A cabinet door is held shut by a quarter-turn lock, and its cam needs something on the box to catch behind. That catch must also pull the door in.

Datums are the face of the box's rim, 24 mm wide and 1.5 thick, and the height of the lock's spindle. The catch stands 46 mm sideways from the spindle. The cam is 2.5 thick, with a tongue 21 wide whose tip is 57 from the spindle. The tongue swings up from below until it lies level, from 14 below the spindle to 7 above. Its outer face is then 4.5 mm off the rim. It may arrive 3 mm further out, because the door stands proud.

The door's skin closes to 18.5 mm from the rim. Someone tugging on the locked door loads the catch with 85 N outward. We can cut locating slots in the rim where you want them. Indoors, painted; 400 a year.

A flat plate on edge can be leg, bar and ramp in one laser cut, with no bend. It is 2 mm thick, 110 long and stands 15 off the rim, which leaves 3.5 mm to the door's skin.

The bar's inner edge starts 8.5 mm off the rim, 1 mm beyond the cam's worst arrival at 7.5. From 33 to 8 mm below the spindle it ramps down to 4.7 mm, so the rising tongue draws the door in along a slope of 8.6°. The flat after it leaves 0.2 mm over the closed cam.

The bar is thinnest, 6.5 mm, at the foot of the ramp. Between legs 100 apart, the 85 N tug gives about 1 N m there, on 14 mm³: about 70 MPa. S355 carries that easily and resists the rubbing cam better than soft sheet.

Two 6 mm tabs drop into rim slots and place the keeper for welding. The outer corners have a 3 mm radius for hands.

The part in FreeCAD (millimetres):

```python
"""Keeper. Stands on the right rim; the lock's cam swings up behind its bar, whose ramp draws the door onto the rim.

The origin is on the rim's face, 28 below the lock's spindle; x runs into the box and y up.
"""

import FreeCAD as App
import Part
from FreeCAD import Vector

SHEET = 1.5
PLATE = 2
SEAM = 0.2
HAND_R = 3  # corners of sheet that hands or cables meet
KEEPER_LENGTH = 110
KEEPER_HEIGHT = 15
KEEPER_LEG = 10
KEEPER_MOUTH, KEEPER_RAMP = 8.5, (-5, 20)
KEEPER_TAB = 6
DOOR_DEPTH = 20
CAM_SEAT = 15.5

throat, end = DOOR_DEPTH - CAM_SEAT + SEAM, KEEPER_LENGTH / 2 - KEEPER_LEG
low, high = KEEPER_RAMP


def upright_edges(shape, x_min, x_max):
    """Edges through the plate's thickness, between two x positions."""
    return [e for e in shape.Edges
            if abs(e.CenterOfMass.z - PLATE / 2) < 1e-6 and x_min < e.CenterOfMass.x < x_max]


keeper = Part.makeBox(KEEPER_HEIGHT, KEEPER_LENGTH, PLATE, Vector(-KEEPER_HEIGHT, -KEEPER_LENGTH / 2, 0))
keeper = keeper.makeFillet(HAND_R, upright_edges(keeper, -KEEPER_HEIGHT - SEAM, -KEEPER_HEIGHT + SEAM))

points = [(0, -end), (0, end), (-throat, end), (-throat, high), (-KEEPER_MOUTH, low), (-KEEPER_MOUTH, -end), (0, -end)]
mouth = Part.Face(Part.makePolygon([Vector(x, y, 0) for x, y in points]))
keeper = keeper.cut(mouth.extrude(Vector(0, 0, PLATE)))
keeper = keeper.makeFillet(PLATE, upright_edges(keeper, -KEEPER_MOUTH - SEAM, -SEAM))

tabs = [Part.makeBox(SHEET, KEEPER_TAB, PLATE, Vector(0, y - KEEPER_TAB / 2, 0))
        for y in (-(KEEPER_LENGTH - KEEPER_LEG) / 2, (KEEPER_LENGTH - KEEPER_LEG) / 2)]
keeper = keeper.multiFuse(tabs).removeSplitter()

result = keeper
Part.show(result)
```
